We need a guard for the encoder on the back of a servo motor. The encoder is sealed already; the guard takes the knocks from tools, hoses and elbows. It sits on live electrical gear, so it mustn't feed a flame.

Datum is the centre of the motor's rear face. The body is 130 mm across flats, with its four corners cut by 40 mm. The encoder is 62 mm in diameter and stands 30 mm high. From it a block 24 mm wide, reaching from 3 to 26 mm high, runs out to one side. It carries an M12 socket 16 mm up, which ends 83 mm from the centre. The plug's 19 mm collar begins at 74 mm, and a fitter must get it on and off with the guard in place. Four M4 threads lie at (±38.2, ±38.2) mm. Leave a field for a label on top.

Each robot has three of these motors: 12,000 a year.

Twelve thousand a year of a thin, shaped shell is moulding work. PC-ABS is tough, and the V0 grade puts itself out.

The cap follows the motor's outline as a 14 mm high plate, with a dome to 42 mm over the encoder, 9 mm clear above it and 5 mm or more at its sides. A nose 40 mm wide covers the socket's block. It is open below and at its end, so the plug goes on freely and the mould opens straight, without slides. Two ears, 27 mm either side of the middle, reach out to 81 mm at the rim and 80 mm at the socket's height, and guard the first 6 mm of the plug's collar. The rest of the plug stands out beyond them, open to knocks.

The shell's walls are 3 mm, with radii of 1.5 mm or more inside its corners and 3 mm more outside, so that the thickness stays even round them. The ears' feet have 0.75 mm, and the step of the label's field is left sharp. Its sides draft by 3 degrees or more, the ears' faces by 1. Hollow posts stand on the motor under each screw, so tightening presses on the post and doesn't bend the roof. The label gets a field raised by 1 mm.

CAD program (CadQuery, mm):

```python
"""Wrist cap."""

import math
import cadquery as cq


def polar(r, angle, centre=(0, 0)):
    return centre[0] + r * math.cos(math.radians(angle)), centre[1] + r * math.sin(math.radians(angle))


def circle_of(r, count, first=0):
    return [polar(r, first + 360 * i / count) for i in range(count)]


def oblong(u0, u1, v0, v1, r=0):
    return [(u0, v0, r), (u1, v0, r), (u1, v1, r), (u0, v1, r)]


def octagon(half, cut, r=0):
    a, b = half, half - cut
    return [(u, v, r) for u, v in ((a, -b), (a, b), (b, a), (-b, a), (-a, b), (-a, -b), (-b, -a), (b, -a))]


def outline(plane, corners):
    """A closed wire on a workplane through corners (u, v) or (u, v, radius)."""
    spans = []
    for i, corner in enumerate(corners):
        here, r = cq.Vector(*corner[:2]), corner[2] if len(corner) > 2 else 0
        back, on = ((cq.Vector(*corners[k % len(corners)][:2]) - here).normalized() for k in (i - 1, i + 1))
        half = back.getAngle(on) / 2
        spans.append((here + back * (r / math.tan(half)), here + (back + on).normalized() * (r / math.sin(half) - r), here + on * (r / math.tan(half))) if r else (here,))
    path = plane.moveTo(spans[0][0].x, spans[0][0].y)
    for span, following in zip(spans, spans[1:] + spans[:1]):
        if len(span) == 3:
            path = path.threePointArc(span[1], span[2])
        path = path.lineTo(following[0].x, following[0].y)
    return path.wire()


def flow(sections):
    """A ruled loft through (height, corners) sections."""
    wires = [outline(cq.Workplane("XY", origin=(0, 0, z)), corners).val() for z, corners in sections]
    return cq.Workplane(obj=cq.Solid.makeLoft(wires, True))


def merge(body, feature, blend):
    """Adds a feature to a body; blend is the fillet where the two meet, above the cap's rim."""
    old = cq.Compound.makeCompound(body.edges().vals() + feature.edges().vals())

    def is_root(edge):
        middle = edge.positionAt(0.5)
        return middle.z > 1 and old.distance(cq.Vertex.makeVertex(*middle.toTuple())) > 1e-4

    return body.union(feature).edges().filter(is_root).fillet(blend)


# AC servo motor 2.7 kW
FRAME, CORNER = 130, 40
PLATE, DOME, DOME_D = 14, 42, 84  # height of the plate, height and diameter of the encoder's dome
CAP_BOLTS = circle_of(FRAME / 2 - 11, 4, 45)

CAP_WALL, CAP_DRAFT, CAP_NOSE, CAP_EARS = 3, 3, 32, 27
CAP_ROOT = CAP_WALL / 2  # least radius inside the shell's corners, where the outside has one wall more; the ears' feet have half this radius, and the label field's step has none


def cap_body(wall):
    """The cap's outside (wall 0) or the room in it, standing on z = 0."""
    half, lean = FRAME / 2 - wall, math.tan(math.radians(CAP_DRAFT))
    crest, hollow = CAP_ROOT + CAP_WALL - wall, CAP_ROOT + wall
    nose = (
        flow([(z, oblong(0, FRAME / 2 + 6 + 4 * wall - z * lean, -20 + wall + z * lean, 20 - wall - z * lean)) for z in (0, CAP_NOSE - wall)])
        .faces(">Z").edges("<Y or >Y").fillet(crest)
    )
    crown = (
        flow([(z, octagon(DOME_D / 2 - wall - 2 * z * lean, 0.28 * DOME_D - 0.59 * (wall + 2 * z * lean), 16 - wall)) for z in (0, DOME - wall)])
        .faces(">Z").edges().fillet(6 - wall)
    )
    crown = merge(crown, nose, hollow)
    body = (
        flow([(z, octagon(half - z * lean, CORNER - 0.59 * (wall + z * lean), 7 - wall)) for z in (0, PLATE - wall)])
        .faces(">Z").edges().fillet(crest)
    )
    body = merge(body, crown, hollow)
    body = body.union(flow([(DOME - wall + rise, oblong(inset - 11, 11 - inset, inset - 0.28 * DOME_D, 0.28 * DOME_D - inset, 2))
                            for rise, inset in ((-1, wall), (1, wall + 0.4))]))  # raised field for the encoder's label
    for y in () if wall else (-CAP_EARS, CAP_EARS):  # ears either side of the plug's collar
        ear = flow([(z, oblong(half - 16 + z * lean, half + 16 - z * lean, y - thick / 2, y + thick / 2)) for z, thick in ((0, CAP_WALL + 0.4), (CAP_NOSE, CAP_WALL - 0.8))])
        body = merge(body, ear, CAP_ROOT / 2)
    return body


def cap_room():
    ceiling = PLATE - CAP_WALL
    room = cap_body(CAP_WALL)
    boss = outline(
        cq.Workplane("XZ"), [(0, 0), (4.2, 0), (4.6, ceiling, CAP_ROOT), (8, ceiling), (8, PLATE), (0, PLATE)]
    ).revolve(360, (0, 0, 0), (0, 1, 0))
    for x, y in CAP_BOLTS:
        room = room.cut(boss.translate((x, y, 0)))
    return room


cap_pins = cq.Workplane("XY").pushPoints(CAP_BOLTS).eachpoint(cq.Solid.makeCone(2.25, 2.45, PLATE))

cap = cap_body(0).cut(cap_room()).cut(cap_pins)

result = cap
```
